The robot's 5 kg battery, 130 wide, 260 long and 70 high, slides in from the rear and must not rattle. Your part holds it on the chassis plate.

Take z from the plate's top, y rearward from the wheel axle and x from the centreline. The battery lies from y 65 to 325, with foam squeezed to 3.5 mm at each end. The plate has M5 threads at x ±77, y 125 and 300. Caster bolts with 13 mm nuts stand 12.7 high at x ±40, y 270 and 330, under the battery's rear end. A removable strap closes the mouth at y 328.5; its 4.5 mm holes are at x ±58, z 8.2.

Stay within x ±89, in front no further than y 54, and below z 91, where a shelf begins. The robot may be laid down in a van, so allow 50 N in any direction. Indoors. Forty a year.

The caster's bolts decide the floor. I raise the battery on two runners 14 mm high that start at x ±50. This leaves 1.3 mm over the bolts and about 2.5 mm beside the nuts.

A box with runners, lips and lugs would take several bent pieces in sheet, so I print it in PA12 and paint it black. Walls are 3 mm. The battery has 0.5 mm of play at each side and above, and the last 6 mm of the side walls flare by 1.5 mm to guide it in.

The top stays open between two lips 8 mm wide, which keep the battery from lifting out. The highest point is 87.5 mm, clear of the shelf.

The strap's screws are undone at each battery change, so they get brass M4 inserts in the runners' rear ends, with at least 3.3 mm of nylon around each hole. Four lugs, 5 mm thick with 5.5 mm holes, reach the plate's threads.

CAD program (CadQuery, mm):

```python
"""Battery cradle. Here z is taken from the floor: the chassis plate's top is at z 152.35."""

import math
import cadquery as cq

WALL = 3  # the cradle's walls
CLEAR = {3: 3.4, 4: 4.5, 5: 5.5, 6: 6.6, 8: 9}  # clearance holes
INSERT_D = 5
INSERT_HOLE = 9
CHASSIS_T = 6.35
CHASSIS_Z = 146
CHASSIS_TOP = CHASSIS_Z + CHASSIS_T
SIDES = (-1, 1)


def both_sides(points):
    return [(side * p[0], *p[1:]) for side in SIDES for p in points]


def symmetric(half):
    return half + [(-x, y) for x, y in half[::-1]]


BATTERY, BATTERY_Y, BATTERY_PLAY = (130, 260, 70), 195, 0.5
RUNNER_X, RUNNER_H, CRADLE_LIP, CRADLE_LUG = 50, 14, 8, (18, 16, 5)
BATTERY_Z, BATTERY_BACK = CHASSIS_TOP + RUNNER_H, BATTERY_Y + BATTERY[1] / 2
FOAM_SQUEEZED = 3.5
CRADLE_Y = (BATTERY_Y - BATTERY[1] / 2 - FOAM_SQUEEZED, BATTERY_BACK + FOAM_SQUEEZED)  # from its front wall to the strap
CRADLE_SCREWS = both_sides([(77, 125), (77, 300)])
STRAP_SCREWS = both_sides([(58, 160.5)])

inner, (front, rear) = BATTERY[0] / 2 + BATTERY_PLAY, CRADLE_Y
outer, top = inner + WALL, BATTERY_Z + BATTERY[2] + BATTERY_PLAY

body = cq.Workplane("XY", origin=(0, front - WALL, CHASSIS_TOP)).box(
    2 * outer, rear - front + WALL, top + WALL - CHASSIS_TOP, centered=(True, False, False)
)
pocket = (
    cq.Workplane("XY", origin=(0, 0, BATTERY_Z))
    .polyline(symmetric([(inner, front), (inner, rear - 6), (inner + 1.5, rear)]))  # flared at the mouth
    .close()
    .extrude(top - BATTERY_Z)
)
# two runners, over the caster's nuts
runner_gap = cq.Workplane("XY", origin=(0, front, CHASSIS_TOP)).box(
    2 * RUNNER_X, rear - front, RUNNER_H, centered=(True, False, False)
)
top_opening = cq.Workplane("XY", origin=(0, front, top)).box(
    2 * (inner - CRADLE_LIP), rear - front, WALL, centered=(True, False, False)
)
lugs = (
    cq.Workplane("XY", origin=(0, 0, CHASSIS_TOP))
    .pushPoints([(x - math.copysign(2, x), y) for x, y in CRADLE_SCREWS])
    .box(CRADLE_LUG[0] + 2, CRADLE_LUG[1], CRADLE_LUG[2], centered=(True, True, False))
    .edges("|Z")
    .fillet(3)
)
screw_holes = (
    cq.Workplane("XY", origin=(0, 0, CHASSIS_TOP))
    .pushPoints(CRADLE_SCREWS)
    .circle(CLEAR[5] / 2)
    .extrude(CRADLE_LUG[2])
)
insert_holes = (
    cq.Workplane("XZ", origin=(0, rear, 0))
    .pushPoints(STRAP_SCREWS)
    .circle(INSERT_D / 2)
    .extrude(INSERT_HOLE)
)

cradle = (
    body.cut(pocket)
    .cut(runner_gap)
    .cut(top_opening)
    .union(lugs)
    .cut(screw_holes)
    .cut(insert_holes)
)

result = cradle
```
